- Closes one end of the main passage in a moulded air splitter, for good.
- Datum: the splitter's end face, z = 0; the passage runs toward -z.
- Splitter: an ABS tube, 8 mm outside. The passage is 4.8 mm at the mouth and narrows by 0.6 degrees a side. The nearest side branch begins more than 4 mm inside.
- Air from -80 to 150 kPa acts on it, which is at most 2.7 N outward.
- The splitter lies in a closed box; the part may stand out by up to 2 mm and should not exceed the tube's outline.
- It must be airtight and is never opened again.
- 60,000 a year.

Since the joint is permanent and the splitter is ABS, the stopper is ABS too and is bonded with solvent. A spigot 4.65 mm across and 3 mm long follows the passage's taper with 0.075 mm of gap all round. Plain solvent would dry out and leave this gap open, so the solvent is thickened with dissolved ABS, which fills it. Its glued side is about 39 mm², so 2.7 N gives only 0.07 MPa.

The head is 8 mm across, flush with the tube, and 1.2 mm thick. It sets the depth and adds a second glued face. A 2.2 mm hollow in the spigot leaves a wall of 1.2 mm, equal to the head, so the moulding cools evenly. The spigot's end has a 0.3 mm chamfer to find the hole. The mould parts under the head and needs no slide.

The model, in build123d:

```python
"""Splitter stopper."""

import math
from build123d import *

DRAFT, PIN_DRAFT = 1, 0.6
SPLITTER_D = 8
SPLITTER_BORE = 4.8
STOPPER_L, STOPPER_HEAD = 3, 1.2


def turned(profile, axis=Axis.Z):
    """A solid of revolution about Z or Y from (radius, place along the axis) corners."""
    with BuildPart(mode=Mode.PRIVATE) as part:
        with BuildSketch(Plane.XZ if axis == Axis.Z else Plane.XY):
            with BuildLine():
                Polyline(*profile, close=True)
            make_face()
        revolve(axis=axis)
    return part.part


def post(d, z0, z1, angle=DRAFT):
    """A round boss or core pin, d across at z0 and narrowing toward z1."""
    return turned([(0, z0), (d / 2, z0), (d / 2 - abs(z1 - z0) * math.tan(math.radians(angle)), z1), (0, z1)])


with BuildPart() as part:
    add([post(SPLITTER_D, 0, STOPPER_HEAD, 0), post(SPLITTER_BORE - 0.15, 0, -STOPPER_L, PIN_DRAFT)])
    chamfer(part.edges().group_by(Axis.Z)[0], 0.3)
    add(post(SPLITTER_BORE - 2.6, -STOPPER_L, 0, 0), mode=Mode.SUBTRACT)

result = part.part
```
